This is the fixed post on which a trailer coupling swivels. Heights count from the floor of its socket, which has a 50 mm bore 40 mm deep. Four M8 dog-point screws at 33 mm reach in to a radius of 22 mm; their dogs are 5.4 mm thick, and they must hold the post yet let it lift out once backed off. A sleeve turns on the post. Its foot is at 50 mm, and its bronze bush, 34 mm bore, runs from 63 to 109 mm. A thrust washer with a 13.2 mm bore lies from 117 to 120 mm, under a 5 mm steel tongue with a 14 mm hole. An M6 keeper screw in the sleeve, at 55.5 mm, has a 4.1 mm dog reaching in to a radius of 14.5 mm and must stop the sleeve lifting. The tongue brings 3 kN down and 2.16 kN sideways at 120 mm, with jolts, rain and grit. Output is 400 a year.

Everything that mates here is round, so the spigot is turned from quenched and tempered 42CrMo4 bar and zinc plated.

The plug is 49.8 mm across and fills the socket's 40 mm. A groove 6 mm wide, turned down to 44 mm, takes the four dogs. The 33.8 mm journal runs from 58 to 117 mm, past both ends of the bush, and its top carries the thrust washer. A 13 mm nose goes on through washer and tongue and ends at 123 mm, 2 mm below the tongue's top.

Between plug and journal the neck is 28 mm thick. The keeper's dog catches under the journal, so the sleeve can rise only about 0.5 mm. Two flats, 25 mm apart, lie just below the sleeve's foot and take a spanner.

The flats are the weakest place. Their foot is 78 mm below the pull, so 2.16 kN bends them with 168 Nm. The section modulus there is about 2,060 mm³, which gives 82 MPa and leaves plenty for jolts.

CAD program (build123d, mm):

```python
"""Spigot."""

import math
from build123d import *

SOCKET_TOP = 241
SOCKET_FLOOR = 201
SOCKET_SCREW_Z = 234
TOWER_H, TONGUE_T = 125, 5
TONGUE_Z = SOCKET_FLOOR + TOWER_H - TONGUE_T
PLUG_D, PLUG_GROOVE_D, GROOVE_W, NECK_D, NECK_AF = 49.8, 44, 6, 28, 25
TOWER_FOOT = 251
BUSH_BORE = 34
THRUST_T = 3
NOSE_D = 13
JOURNAL_Z = 259
BUSH_PLAY = 0.2


def broken(points):
    """Corners of an outline; a third number chamfers that corner."""
    out = []
    for before, (u, v, *size), after in zip(points[-1:] + points, points, points[1:] + points[:1]):
        for other in (before, after) if size else ():
            share = size[0] / math.dist((u, v), other[:2])
            out.append((u + (other[0] - u) * share, v + (other[1] - v) * share))
        if not size:
            out.append((u, v))
    return out


def outline(points, plane=Plane.XY):
    with BuildSketch(plane) as sketch:
        with BuildLine():
            Polyline(broken(points), close=True)
        make_face()
    return sketch.sketch


DOWN = (Align.CENTER, Align.CENTER, Align.MAX)
PLUG_H, NECK_TOP, SHOULDER_H = SOCKET_TOP - SOCKET_FLOOR, TOWER_FOOT - SOCKET_FLOOR - 2, TONGUE_Z - THRUST_T - SOCKET_FLOOR
SPIGOT_H = TOWER_H - 2
PLUG_GROOVE_Z, JOURNAL_D = SOCKET_SCREW_Z - SOCKET_FLOOR, BUSH_BORE - BUSH_PLAY
SPIGOT_OUTSIDE = [(0, 0), (PLUG_D / 2, 0, 1), (PLUG_D / 2, PLUG_H, 1), (JOURNAL_D / 2, PLUG_H + 1), (JOURNAL_D / 2, SHOULDER_H, 1),
                  (NOSE_D / 2, SHOULDER_H), (NOSE_D / 2, SPIGOT_H, 1), (0, SPIGOT_H)]
SPIGOT_GROOVES = [((PLUG_GROOVE_Z - GROOVE_W / 2, PLUG_GROOVE_Z + GROOVE_W / 2), PLUG_GROOVE_D),  # for the socket's screws
                  ((PLUG_H + 1, JOURNAL_Z - SOCKET_FLOOR), NECK_D)]  # the neck; the keeper screw catches under the journal
FLAT_H = 6

with BuildPart() as spigot:
    revolve(outline(SPIGOT_OUTSIDE, Plane.XZ), Axis.Z)
    with BuildSketch(Plane.XZ):
        for (foot, top), d in SPIGOT_GROOVES:
            with Locations((d / 2, foot)):
                Rectangle(GROOVE_W, top - foot, align=(Align.MIN, Align.MIN))
    revolve(axis=Axis.Z, mode=Mode.SUBTRACT)
    with Locations((0, 0, NECK_TOP)), GridLocations(0, NECK_AF + FLAT_H, 1, 2):  # spanner flats
        Box(NECK_D, FLAT_H, FLAT_H, align=DOWN, mode=Mode.SUBTRACT)

result = spigot.part
```
